One gloved hand carries an 8.8 kg pump by this part. Datum: the seat's surface on the pump's centre line, at the front face of its main bracket; x sideways, y backwards, heights upwards, mm.
1. It screws to M5 threads at x ±19, y 29.5 and 51.5.
2. The pump's centre of mass is at y 36.
3. It must bear 260 N upwards, anywhere along the grip.
4. Hose fittings rise at x 35, y 11, to 65 high, with a hose going on upwards. A knob 11 across at x −28, y 11.5 must stay within reach of fingers.
5. A filter cap, 51 across, is centred at y −55 and lifts straight out.
6. Behind y 80 a cover stands up to 40 high.
7. Nothing may be higher than 120.
8. Room air up to 52 °C, oily hands. Build rate: 20,000 a year.

The screws lie behind the fittings, but a grip over the centre of mass must start ahead of it. So a neck sweeps forward from the foot, between hose fittings and knob, up to a post at the front. The grip runs back from there at 67 to 88 mm high and ends in a hook that keeps the hand from slipping off. The neck is only 15 mm wide, which leaves 15 mm beside the knob.

Glass-filled nylon is moulded in halves of the tool parted on the middle plane. Slides form what these cannot: the four screw holes from below, and the shallow recess in the grip's top from above. Ribbed pockets from both sides leave a 3 mm web and 3.6 mm edges, so walls cool evenly, all but the thicker foot.

With 260 N at the hook, the post sees 260 x 119 / 630 = 49 MPa. The foot, 6 mm thick, is the weak spot, as it sits on the hot pump: each rear screw pulls about 410 N, 11.5 mm outside the neck, for some 46 MPa. The material bears roughly 100 MPa when moist at room temperature, but nearer 70 if a hot pump brings the seat to 80 °C, so a load test with the seat hot should confirm it.

Four gloved fingers of a large hand take about 100 mm, so between post and hook there are 101 mm along the underside and 112 at the hook's tip. With the hook 20 mm further forward there would be only 81 and 92. Where it stands, it clears the cover by 17 mm. The long lever is why the foot is 6 mm thick: at 4.5 mm it would see some 82 MPa, more than the material bears hot. The pump's designer is asked for M5 x 16 screws, which reach 9 mm into the threads through the foot and a 1 mm washer.

The model, in build123d:

```python
"""Handle."""

from build123d import *

HANDLE_X = 19
HANDLE_YS = (29.5, 51.5)
HANDLE_W, NECK_W, NECK_BLEND, FOOT_T = 26, 15, 3.5, 6
GRIP = [(-18, 50.5), (-18, 88), (126, 82), (126, 57), (114, 57), (111, 67), (10, 69), (2, 61), (2, 50.5)]  # over the centre of mass, long enough for four gloved fingers, and hooked at its end
NECK = [(2, 6), (-17, 26), (-17, 57), (1, 57), (1, 34), (14, 23), (56, 12), (56, 1), (34, 1)]  # its sweep
HANDLE_RIBS = (6, 27, 48, 69, 90, 110), (36, 64)
UP = (Align.CENTER, Align.CENTER, Align.MIN)
CUT = Mode.SUBTRACT


def outline(points, radius=0, plane=Plane.XY):
    anticlockwise = sum(a[0] * b[1] - a[1] * b[0] for a, b in zip(points, [*points[1:], points[0]])) > 0
    with BuildSketch(plane) as shape:
        Polygon(*points[::1 if anticlockwise else -1], align=None)
        if radius:
            fillet(shape.vertices(), radius)
    return shape.sketch


def holes(places, d, depth, way=(0, 0, -1)):
    with Locations(*[Plane(Vector(p), z_dir=way) for p in places]):
        Cylinder(d / 2, depth, align=UP, mode=CUT)


def grip_top():
    (y0, z0), (y1, z1) = GRIP[1:3]
    return Plane((0, (y0 + y1) / 2, (z0 + z1) / 2), x_dir=(1, 0, 0), z_dir=(0, z0 - z1, y1 - y0))


with BuildPart() as handle:
    for points, width, edge in ((GRIP, HANDLE_W, 2.5), (NECK, NECK_W, 1.5)):
        with BuildPart() as half:
            extrude(outline(points, 4, Plane.YZ), width / 2, taper=1)
            chamfer(half.faces().sort_by(Axis.X)[-1].edges(), edge)
    with BuildPart():  # the neck flares into the post
        x, z = NECK_W / 2 + NECK_BLEND, GRIP[0][1] + 0.3
        extrude(outline([(0, z - x / 2), (x, z), (0, z + x / 2)], plane=Plane.XZ), 20, both=True)
        extrude(outline(NECK, 4, Plane.YZ), HANDLE_W / 2, taper=1, mode=Mode.INTERSECT)
    for points in (GRIP, [(y, min(z, GRIP[0][1] + 3)) for y, z in NECK]):
        with BuildSketch(Plane.YZ.offset(HANDLE_W / 2)):  # ribbed pockets keep the walls even
            Polygon(*points, align=None)
            offset(amount=-3.6, kind=Kind.INTERSECTION)
            with Locations(*[(y, 0) for y in HANDLE_RIBS[0]]):
                Rectangle(2, 200, mode=CUT)
            with Locations(*[(GRIP[0][0], z) for z in HANDLE_RIBS[1]]):
                Rectangle(70, 2, mode=CUT)
        extrude(amount=1.5 - HANDLE_W / 2, taper=1, mode=CUT)
    with BuildSketch(Plane.YZ):  # foot
        with Locations((sum(HANDLE_YS) / 2, 0)):
            Rectangle(HANDLE_YS[1] - HANDLE_YS[0] + 12, 2 * FOOT_T + 0.4)
    extrude(amount=HANDLE_X + 5.5, taper=0.7)
    split(bisect_by=Plane.XY)
    holes([(HANDLE_X, y) for y in HANDLE_YS], 5.5, 2 * FOOT_T, (0, 0, 1))
    mirror(about=Plane.YZ)
    with BuildSketch(grip_top()):
        RectangleRounded(HANDLE_W - 9, GRIP[2][0] - GRIP[1][0] - 14, 1)
    extrude(amount=-0.6, taper=10, mode=CUT)

result = handle.part
```
